- Closes the foot of a hollow ram, and carries a slewing ring below and its drive above.
- Datum: the ram's axis; y toward the drive.
- Ram: 300 (x) by 500 (y), 5 mm walls. Its front and rear walls flare to 400 wide at the foot, and gussets reach 45 mm beyond them.
- Slewing ring: bore 310 H7, inner ring 419 outside, twelve M12 screws on a 350 circle from 15 degrees.
- Reducer: on y = 400, 120 square, spigot 90, four M8 screws on a 108 circle. Its pinion meshes with the ring.
- Rotary union on the axis: 60 body, four M6 screws on an 82 circle.
- M18 switch at (120, 0); M12 grease nozzle at (70, 302).
- Load: 3.4 kN hanging, 1 kN m of tilt, 2.3 kN at the pinion's teeth.
- 20 a year.

What matters most is the distance between ring and pinion. One plate therefore carries both, and the ring's seat and the reducer's 90 mm bore are milled in one set-up, after welding.

The ring stands in a groove 3 mm deep, round a pilot of 309.94 mm that fits its bore. The plate is 400 mm wide, so the groove runs out at both long sides. The screws, on their 350 mm circle, still have metal round them.

The plate is 600 mm long, to take the gussets. A tongue 200 mm wide runs on to y = 520 under the reducer.

S235, 20 mm thick: 17 mm remains over the groove, 1.4 times the M12 screws' diameter, for their threads. The outline is laser-cut with 15 mm corner radii; the small holes are drilled and tapped.

The part in OpenSCAD (millimetres):

```openscad
// Ram flange.

$fn = 96;

CLEAR_8 = 9;  // clearance hole
LEAD_IN = 0.5;
SWITCH_D = 18;
RAM_X = 300;
RAM_Y = 500;
RAM_FLARE = 50;
RAM_FLANGE_T = 20;
TONGUE_W = 200;
TONGUE_Y = 520;
C_MODULE = 4;
RING_TEETH = 140;
C_TEETH = 60;
C_DRIVE_Y = C_MODULE * (RING_TEETH + C_TEETH) / 2;
RING_BORE = 310;
RING_RACE = 420;
RING_INNER_CIRCLE = 350;
RING_SCREWS = 12;
// the inner ring stands in a milled groove, on a pilot in its H7 bore
RING_SEAT = 3;
RING_PLAY = 0.06;
RING_ROOM = 5;
SMALL_REDUCER_SPIGOT = 90;
SMALL_REDUCER_CIRCLE = 108;
C_GREASE_AT = [70, 302];  // grease nozzle, over the pinion's teeth
INDEX_AT = [120, 0];      // switch, over an arm that turns with the tool
UNION_D = 60;
UNION_CIRCLE = 82;
CORNER_R = 15;
eps = 0.01;

function ring(diameter, count, start = 0) =
    [for (k = [0 : count - 1])
        diameter / 2 * [cos(start + 360 * k / count), sin(start + 360 * k / count)]];

// Holes through the whole piece, along z.
module drilled(d, at) {
    for (p = at)
        translate([p[0], p[1], -eps])
            cylinder(d = d, h = RAM_FLANGE_T + 2 * eps);
}

// A groove for a slewing ring, in the bottom face. It leaves a pilot, with a lead-in, for the ring's bore.
module ring_seat(pilot, rim) {
    inner = (pilot - RING_PLAY) / 2;
    outer = rim / 2 + RING_ROOM;
    rotate_extrude($fn = 360)
        polygon([
            [inner - LEAD_IN, -eps],
            [outer, -eps],
            [outer, RING_SEAT],
            [inner, RING_SEAT],
            [inner, LEAD_IN],
            [inner - LEAD_IN, 0]
        ]);
}

module plan() {
    x = RAM_X / 2 + RAM_FLARE;
    y = RAM_Y / 2 + RAM_FLARE;
    tongue = TONGUE_W / 2;
    // rounds the outer and the inner corners
    offset(r = CORNER_R) offset(r = -2 * CORNER_R) offset(delta = CORNER_R)
        polygon([
            [-x, -y], [x, -y], [x, y], [tongue, y],
            [tongue, TONGUE_Y], [-tongue, TONGUE_Y], [-tongue, y], [-x, y]
        ]);
}

module ram_flange() {
    difference() {
        linear_extrude(RAM_FLANGE_T) plan();
        ring_seat(RING_BORE, RING_RACE);
        drilled(12, concat(ring(RING_INNER_CIRCLE, RING_SCREWS, 15), [C_GREASE_AT]));
        drilled(UNION_D + 2, [[0, 0]]);
        drilled(6, ring(UNION_CIRCLE, 4, 45));
        drilled(SWITCH_D, [INDEX_AT]);
        drilled(SMALL_REDUCER_SPIGOT, [[0, C_DRIVE_Y]]);  // 120 reducer's spigot, H7, bored in one set-up with the ring's pilot
        translate([0, C_DRIVE_Y, 0])
            drilled(CLEAR_8, ring(SMALL_REDUCER_CIRCLE, 4, 45));
    }
}

ram_flange();
```
